A toy insect walks on rotating legs with three feet each. This one is the left leg of the middle axle. Levels are in mm outward from the body's seam.

- Axle: 2 mm steel, ending at level 25. Its last 2.4 mm is 1.9 across, with a knurl of 2.0. A child pushes the leg on by thumb, and the axle's end must set its place.
- Drive: a pinion, loose on the same axle, ends at 15.2. Two dogs stand on it, 1.6 wide, 1.6 long and 4.1 across both, and give up to 3.6 mN m. Seen from outside, the line through them lies 91° clockwise of one spoke, so that the legs keep step. This leg must turn the axle, which carries the right leg.
- Feet: centred at 24.8. Each has a socket for a 2 mm round pin, from 8.9 to 11.5 from the axle, with a 1.3 slot open toward the body. Feet must not twist.
- Feet of neighbouring legs, at levels 16 to 20, pass within 2.7 of the axle's centre.

100,000 a year; rounded where fingers touch.

The neighbours' feet decide the hub: at 4.4 mm across it leaves them 0.5 mm. It runs from 15.2 to 27.8 mm, and its outer end is rounded.

A slot 1.7 mm wide crosses the inner end for the dogs, with 0.05 mm of play on each side. It is 2.1 mm deep, so the dogs never bottom and push the leg outward. The axle's end meets a 1 mm shoulder instead.

The long bore is drafted half a degree and clears the plain steel. Five ribs on a 1.8 mm circle bite only on the knurl, which keeps the thumb's push low. They also turn the axle for the right leg: even the full 3.6 mN m is only 3.6 N at the knurl, or 0.7 N a rib.

Three spokes, 2 mm wide and 3 mm deep, end in round pins with a 1.2 mm key, so the feet cannot twist. A step at 8.9 mm stops each foot. It is moulded in ABS, tough enough for the ribs and pins to be pressed.

The model, in CadQuery:

```python
"""Left middle leg. Its hub starts at the pinion's outer face, and is slotted for that pinion's dogs."""

from math import atan2, degrees, radians, sqrt, tan
import cadquery as cq

AXLE_PITCH, GEAR_RISE = 16, 5.4
FRONT = (-AXLE_PITCH, 0)
MIDDLE = (0, 0)
OUTPUT = (-AXLE_PITCH / 2, GEAR_RISE)
DRAFT = 0.75
STEEP_DRAFT = 1.5
HUB_BORE_DRAFT = 0.5
LEAD_IN = 0.2
CRUSH = 0.2
CRUSH_RIBS = 5
SHAFT_D = 2
TIP_D = 1.9
TIP_LENGTH = 2.4
TIP_CRUSH = 0.1
LONG_AXLE = 50
OUTER_PINION = (0.8, 8, 0.3, 8.5, 4.6)
OUTER_WHEEL = (0.8, 15, 0.15, 14.2, 10.3)
OUTER_GEAR = 12.8
OUTER_FACE = 2.4
DOG_WIDTH = 1.6
DOG_LENGTH = 1.6
DOG_PLAY = 0.05
DOG_ROOM = 0.5
HUB_D = 4.4
HUB_NOSE = 2
HUB_EDGE = 0.9
MIDDLE_HUB_END = 27.8
HUB_STOP, HUB_STOP_D = 1, 1.2  # the axle's end meets a shoulder, which sets its end play
SPOKES, SPOKE_WIDTH, SPOKE_DEPTH, SPOKE_SHOULDER, SPOKE_TIP, SPOKE_KEY = 3, 2, 3, 8.9, 11.4, 1.2
SPOKE_BACK, HUB_TIP = SPOKE_DEPTH - SPOKE_WIDTH / 2, SPOKE_WIDTH / 2 + HUB_NOSE  # from the plane of the spokes' pins
MIDDLE_LEVEL = MIDDLE_HUB_END - HUB_TIP
MIDDLE_STOP = LONG_AXLE / 2 - MIDDLE_LEVEL
LEG_PINION_ANGLE = 27
FRONT_LEFT = 72
MIDDLE_LEFT = 107


def meshed(centre, turn, gear, mate_centre, mate):
    """The turn of a mate whose teeth fall between those of a gear."""
    way = degrees(atan2(mate_centre[1] - centre[1], mate_centre[0] - centre[0]))
    return (way + 180 - (180 - gear[1] * (way - turn)) / mate[1]) % (360 / mate[1])


DRIVING_TURN = meshed(FRONT, FRONT_LEFT + LEG_PINION_ANGLE, OUTER_PINION, OUTPUT, OUTER_WHEEL)
MIDDLE_PINION_TURN = meshed(OUTPUT, DRIVING_TURN, OUTER_WHEEL, MIDDLE, OUTER_PINION)


def turned(points):
    """A solid of revolution about z, from (radius, z) points."""
    return cq.Workplane("XZ").polyline(points).close().revolve(360, (0, 0, 0), (0, 1, 0))


def bore(diameter, start, end, lead=LEAD_IN):
    """A hole along z with a lead-in at start."""
    way, radius = 1 if end > start else -1, diameter / 2
    return turned([(0, start), (radius + lead, start), (radius, start + way * lead), (radius, end), (0, end)])


def tip_socket(start, stop):
    """A hub's bore from start to the end of its shaft at stop: it is drafted clear of the plain steel, and its ribs bite on the knurled tip."""
    mouth, seat = SHAFT_D / 2 + (stop - start) * tan(radians(HUB_BORE_DRAFT)), stop - TIP_LENGTH
    hole = turned([(0, start), (mouth + LEAD_IN, start), (mouth, start + LEAD_IN), (SHAFT_D / 2, stop), (0, stop)])
    ribs = (
        cq.Workplane("XY", origin=(0, 0, seat))
        .polarArray((TIP_D - TIP_CRUSH) / 2 + CRUSH, -90, 360, CRUSH_RIBS)
        .polygon(4, 2 * CRUSH)
        .extrude(TIP_LENGTH)
    )
    # the ribs' lead-in
    cone = cq.Solid.makeCone(SHAFT_D / 2, SHAFT_D / 2 - LEAD_IN, 2 * LEAD_IN, cq.Vector(0, 0, seat))
    return hole.cut(ribs).union(cone)


def keyhole(diameter, key_width, depth):
    """A round pin with a key toward -y."""
    radius, side = diameter / 2, key_width / 2
    root = -sqrt(radius**2 - side**2)
    return (
        cq.Workplane("YZ")
        .moveTo(-side, -depth)
        .lineTo(side, -depth)
        .lineTo(side, root)
        .threePointArc((0, radius), (-side, root))
        .close()
    )


def leg(hub_length):
    """Hub and spokes; z = 0 passes through the spokes' pins, and +z points away from the body."""
    inner = HUB_TIP - hub_length
    spoke = (
        keyhole(SPOKE_WIDTH, SPOKE_WIDTH, SPOKE_BACK)
        .extrude(SPOKE_SHOULDER)
        .union(keyhole(SPOKE_WIDTH, SPOKE_KEY, SPOKE_BACK).extrude(SPOKE_TIP))
        .faces(">X")
        .edges()
        .chamfer(LEAD_IN)
    )
    inner_radius = HUB_D / 2 - (-SPOKE_BACK - inner) * tan(radians(DRAFT))
    tip_radius = HUB_D / 2 - (SPOKE_BACK + HUB_TIP) * tan(radians(STEEP_DRAFT))
    body = (
        turned([(0, inner), (inner_radius, inner), (HUB_D / 2, -SPOKE_BACK), (tip_radius, HUB_TIP), (0, HUB_TIP)])
        .faces(">Z")
        .edges()
        .fillet(HUB_EDGE)
    )
    for i in range(SPOKES):
        body = body.union(spoke.rotate((0, 0, 0), (0, 0, 1), i * 360 / SPOKES))
    return body


def hub_bore(start, stop):
    """A seat for the axle from start to the shoulder at stop, and the open end beyond it."""
    return (
        cq.Workplane("XY")
        .circle(HUB_STOP_D / 2)
        .extrude(HUB_TIP, both=True)
        .union(tip_socket(start, stop))
        .union(bore(SHAFT_D, HUB_TIP, stop + HUB_STOP, lead=LEAD_IN / 4))
    )


length = MIDDLE_HUB_END - OUTER_GEAR - OUTER_FACE
dog_slot = (
    cq.Workplane("XY")
    .box(2 * HUB_D, DOG_WIDTH + 2 * DOG_PLAY, DOG_LENGTH + DOG_ROOM, centered=(True, True, False))
    .rotate((0, 0, 0), (0, 0, 1), MIDDLE_PINION_TURN - MIDDLE_LEFT)
    .translate((0, 0, HUB_TIP - length))
)

result = leg(length).cut(dog_slot).cut(hub_bore(HUB_TIP - length, MIDDLE_STOP))
```
